Outer cover for a patrol robot's body. Datum: floor under the drive axle; x across, y rearward, z up.

It sits on six M4 pillars, ends leaning in 2°, at x ±168, y −101/165/390, z 196. It covers from z 173 to a separate top cover at z 332. Tyres: x ±181, radius 120 round z 120. Deck plate: 276 × 150, top z 326, y 215.

Openings for:
- lidar Ø103, y −55, base z 261
- pedestal 130 square, pillars 148 × 100, y 215
- hand-holds 96 × 30, y 165, z 275, untouched
- board access, x ±85, y 350–425
- stop buttons Ø22, (±134, 412), facing up
- ultrasonics Ø20: nose and tail x ±82, z 220; flanks y 350, z 226
- tail, z 220: switch x 0, with four M4 screws 36 × 36; lamp Ø16, x 46; socket Ø16, x −46
- antenna Ø6.35, tail x 106, z 238
- air sensor, nose x −136; loudspeaker, tail x −132; z 222

Knocks and dust; 150 yearly.

A cover this large, at 150 a year, is vacuum formed from ABS, 3 mm thick. Forming stretches the sheet to nearly twice its area, so it starts as 6 mm sheet, and 3 mm is the average wall. ABS takes knocks, and one simple tool is enough. The process asks for walls that lean and soft edges: the skirt leans in 2 degrees, like the pillars, and outer edges have a 9 mm radius.

At its rim the shell is 348 mm wide, 7 mm clear of each tyre. A ledge at z 264 runs round the lidar, which comes through a 105 mm hole, and carries the stop buttons at the rear. Behind the lidar the body rises to z 331, over the deck plate. A 244 × 176 mm opening there passes pedestal and pillars.

The hand openings are 98 × 32 mm, 1 mm clear all round, so lifting never loads the skin. The doorway is cut across the corner of rear slope and ledge: 178 mm wide and 98 mm clear.

All openings are routed or drilled after forming. The pillar holes are 6.5 mm, for bushes that take the screws' clamping.

The part in CadQuery (millimetres):

```python
"""Shell."""

import math
import cadquery as cq

SIDES = (-1, 1)
X, Y, Z = cq.Vector(1, 0, 0), cq.Vector(0, 1, 0), cq.Vector(0, 0, 1)
CLEAR = {3: 3.4, 4: 4.5, 5: 5.5, 6: 6.6, 8: 9}
LIMITER = (6.5, 4.3, 11)


def tan(degrees):
    return math.tan(math.radians(degrees))


def polar(r, degrees):
    return r * math.cos(math.radians(degrees)), r * math.sin(math.radians(degrees))


def circle_of(d, count, start=0):
    return [polar(d / 2, start + 360 * k / count) for k in range(count)]


def mirrored(xs, ys):
    """A point at each x and y, left and right."""
    return [(side * x, y) for side in SIDES for x in xs for y in ys]


def square_of(wide, long, x=0, y=0):
    return [(x + u * wide / 2, y + v * long / 2) for u in SIDES for v in SIDES]


PAN_Y = 215  # the camera head above the pedestal turns about this axis, behind the wheel axis
GRIP_Y = 165
GRIP_Z = 275
GRIP = (96, 30)
GRIP_GAP = 1
SHELL_WALL, SHELL_R, SHELL_DRAFT = 3, 9, 2
SHELL_HALF, NOSE_Y, RIM_Z = 174, -140, 173
TAIL_Y = 455
BELT_Z, LEDGE_Z, SHOULDER_Z, SEAM_Z, DECK_Z = 251, 264, 306, 331, 354
NOSE_BEVEL, SIDE_BEVEL = 22, 12  # run of the bevel round the ledge
CREASE = 1.5  # the upper body stands in from the skirt
BROW_FOOT, BROW_TOP = (159, 35), (107, 110)  # corner of the sloped front, on the ledge and at DECK_Z, the top of the separate cover
DECK_HALF, DECK_CORNER = 131, 55
BACK_FOOT_Y, BACK_TOP_Y = 385, 320
HATCH, HATCH_R = (244, 176), 36  # opening under the top cover
SKIRT_BOLT_Y = (-101, 165, 390)
SKIRT_BOLT_Z = 196
LIDAR_Y = -55
LIDAR_HOLE = 105
LIDAR_PAD_R, LIDAR_PAD_FLANK = 66, 50  # the ledge runs round the lidar, out into the nose's bevel
SONAR_X, SONAR_Z, SONAR_D = 82, 220, 20
FLANK_SONAR = (350, 226)  # watches the tail's swing
SNIFFER_HOLES = [(-149, 233), (-126, 233), (-141, 212)]
STOPS, STOP_HOLE = mirrored((134,), (412,)), 22.3  # one at each rear corner, so that the head never covers both
PANEL_Z, SWITCH_X, LAMP_X, SOCKET_X = 220, 0, 46, -46  # in the tail
PANEL_HOLES, SWITCH_HOLES = {SWITCH_X: 10, LAMP_X: 16.2, SOCKET_X: 16.2}, square_of(36, 36)
ANTENNA_AT = (106, 238)
DOOR_OPENING, DOOR_OPENING_Y, DOOR_R = (178, 82), 387, 12  # seen from above; it is 98 clear across the corner
DOOR_BOLT_X, DOOR_BOLT_UP, DOOR_BOLT_Y = 99, 56, 420
RIVET_NUT = (6, 9, 1, 8.7, 4.5)  # M4, as set: hole, head, its thickness, depth, thread
SPEAKER_X, SPEAKER_Z, SPEAKER_HOLES = -132, 222, [(0, 0), *circle_of(20, 6)]


def on(points, z):
    return cq.Workplane(origin=(0, 0, z)).pushPoints(points)


def facet(a, b, c):
    """The plane through three points."""
    a, b, c = cq.Vector(a), cq.Vector(b), cq.Vector(c)
    return a, (b - a).cross(c - a).normalized()


def ramp(a, b, along):
    """The plane through two points that runs along an axis."""
    return facet(a, b, cq.Vector(a) + along)


def level(z):
    return cq.Vector(0, 0, z), Z


def paired(planes, across):
    """Each plane with its mirror image."""
    return planes + [tuple(v - across * (2 * v.dot(across)) for v in plane) for plane in planes]


def faceted(planes, middle, radius, inset=0):
    """The solid round `middle` that the planes bound, with rounded edges; `inset` gives the room inside a wall."""
    core = cq.Workplane(origin=middle).box(1400, 1400, 1400)
    for point, normal in planes:
        out = normal if normal.dot(point - cq.Vector(middle)) > 0 else normal * -1
        beyond = cq.Workplane(cq.Plane(origin=point - out * radius, normal=out))
        core = core.cut(beyond.rect(4000, 4000).extrude(2000))
    # shelling a closed solid leaves the core as a cavity, so only the outer skin is kept
    skins = core.solids().val().shell([], radius - inset, kind="arc").Shells()
    return cq.Workplane(obj=cq.Solid.makeSolid(max(skins, key=lambda skin: skin.Area())))


def skirt_in(z):
    return (z - RIM_Z) * tan(SHELL_DRAFT)


def skirt(point, out):
    """The workplane on the skirt's outer face that looks toward `out`; point is (x or y, z)."""
    along, z = point
    wall = {(1, 0): (SHELL_HALF, along), (-1, 0): (-SHELL_HALF, along), (0, -1): (along, NOSE_Y), (0, 1): (along, TAIL_Y)}[round(out.x), round(out.y)]
    normal = out + Z * tan(SHELL_DRAFT)
    return cq.Workplane(cq.Plane(origin=cq.Vector(*wall, z) - out * skirt_in(z), xDir=Z.cross(out), normal=normal))


def skirt_bolts(side):
    return [skirt((y, SKIRT_BOLT_Z), X * side) for y in SKIRT_BOLT_Y]


def shifted(points, by):
    return [(x + by[0], y + by[1]) for x, y in points]


def skirt_body(inset):
    lean = skirt_in(BELT_Z)
    ends = []
    for y, way, bevel in ((NOSE_Y, 1, NOSE_BEVEL), (TAIL_Y, -1, SIDE_BEVEL)):
        ends += [ramp((0, y, RIM_Z), (0, y + way * lean, BELT_Z), X), ramp((0, y + way * lean, BELT_Z), (0, y + way * (lean + bevel), LEDGE_Z), X)]
    side = [ramp((SHELL_HALF, 0, RIM_Z), (SHELL_HALF - lean, 0, BELT_Z), Y), ramp((SHELL_HALF - lean, 0, BELT_Z), (SHELL_HALF - lean - SIDE_BEVEL, 0, LEDGE_Z), Y)]
    return faceted([*ends, *paired(side, X), level(LEDGE_Z), level(RIM_Z - 40)], (0, PAN_Y, BELT_Z - 30), SHELL_R, inset)


def upper_body(top, inset):
    (foot_x, foot_y), (top_x, top_y) = BROW_FOOT, BROW_TOP
    shoulder = SHELL_HALF - CREASE - skirt_in(SHOULDER_Z)
    side = [ramp((SHELL_HALF - CREASE, 0, RIM_Z), (shoulder, 0, SHOULDER_Z), Y), ramp((shoulder, 0, SHOULDER_Z), (DECK_HALF, 0, DECK_Z), Y)]
    ends = []
    for foot, crest, way in ((foot_y, top_y, 1), (BACK_FOOT_Y, BACK_TOP_Y, -1)):
        ends.append(ramp((0, foot, LEDGE_Z), (0, crest, DECK_Z), X))
        side.append(facet((foot_x, foot, LEDGE_Z), (top_x, crest, DECK_Z), (DECK_HALF, crest + way * DECK_CORNER, DECK_Z)))
    return faceted([*ends, *paired(side, X), level(top), level(BELT_Z - 24)], (0, PAN_Y, SHOULDER_Z - 20), SHELL_R, inset)


def lidar_pad(inset):
    top, high = LIDAR_PAD_R - inset * tan(LIDAR_PAD_FLANK / 2), LEDGE_Z - BELT_Z - inset
    cone = cq.Solid.makeCone(top + high / tan(LIDAR_PAD_FLANK), top, high, cq.Vector(0, LIDAR_Y, BELT_Z), Z)
    return cq.Workplane(obj=cone).faces(">Z").edges().fillet(SHELL_R - inset)


def shell_body(inset):
    return skirt_body(inset).union(lidar_pad(inset)).union(upper_body(SEAM_Z, inset))


SONARS = [skirt((side * SONAR_X, SONAR_Z), out) for out in (Y * -1, Y) for side in SIDES] + [skirt(FLANK_SONAR, X * side) for side in SIDES]
ANTENNA = skirt(ANTENNA_AT, Y)
SLOPE = cq.Plane(origin=(0, BACK_FOOT_Y, LEDGE_Z), xDir=(1, 0, 0), normal=(0, DECK_Z - LEDGE_Z, BACK_FOOT_Y - BACK_TOP_Y))  # -y runs up the rear slope from its foot
DOOR_NUTS = [cq.Workplane(SLOPE).pushPoints(mirrored((DOOR_BOLT_X,), (-DOOR_BOLT_UP,))), on(mirrored((DOOR_BOLT_X,), (DOOR_BOLT_Y,)), LEDGE_Z)]


def panel(x):
    return skirt((x, PANEL_Z), Y)


SHELL_HOLES = [
    (6.5, ANTENNA),
    *((RIVET_NUT[0], place) for place in DOOR_NUTS),
    (CLEAR[4], panel(SWITCH_X).pushPoints(SWITCH_HOLES)),
    *((SONAR_D + 0.3, place) for place in SONARS),
    *((4, skirt(point, Y * -1)) for point in SNIFFER_HOLES),
    *((4, skirt(point, Y)) for point in shifted(SPEAKER_HOLES, (SPEAKER_X, SPEAKER_Z))),
    *((LIMITER[0], place) for side in SIDES for place in skirt_bolts(side)),
    (STOP_HOLE, on(STOPS, LEDGE_Z)),
    *((d, panel(x)) for x, d in PANEL_HOLES.items()),
]
HAND_HOLE = [size + 2 * GRIP_GAP for size in GRIP]  # the fingers bear on the grip behind it
HAND_HOLES = [
    cq.Plane(origin=(side * (SHELL_HALF - CREASE - skirt_in(GRIP_Z)), GRIP_Y, GRIP_Z), xDir=(0, 1, 0), normal=(side, 0, -tan(SHELL_DRAFT)))
    for side in SIDES
]  # each square to the opposite flank

shell = shell_body(0).cut(shell_body(SHELL_WALL))
shell = shell.intersect(cq.Workplane(origin=(0, 0, RIM_Z)).box(1000, 1200, 700, centered=(True, True, False)))

hatch = cq.Workplane(origin=(0, PAN_Y, SEAM_Z)).box(*HATCH, 2 * (SHELL_WALL + 1)).edges("|Z").fillet(HATCH_R)
door = (
    cq.Workplane(origin=(0, DOOR_OPENING_Y, BELT_Z))
    .box(*DOOR_OPENING, SEAM_Z - BELT_Z, centered=(True, True, False))
    .edges("|Z")
    .fillet(DOOR_R)
)
shell = shell.cut(hatch).cut(door)

for plane in HAND_HOLES:
    shell = shell.cut(cq.Workplane(plane).slot2D(*HAND_HOLE).extrude(2 * SHELL_WALL, both=True))
for d, places in [(LIDAR_HOLE, on([(0, LIDAR_Y)], LEDGE_Z)), *SHELL_HOLES]:
    shell = shell.cut(places.circle(d / 2).extrude(SHELL_WALL + 1, both=True))

result = shell
```
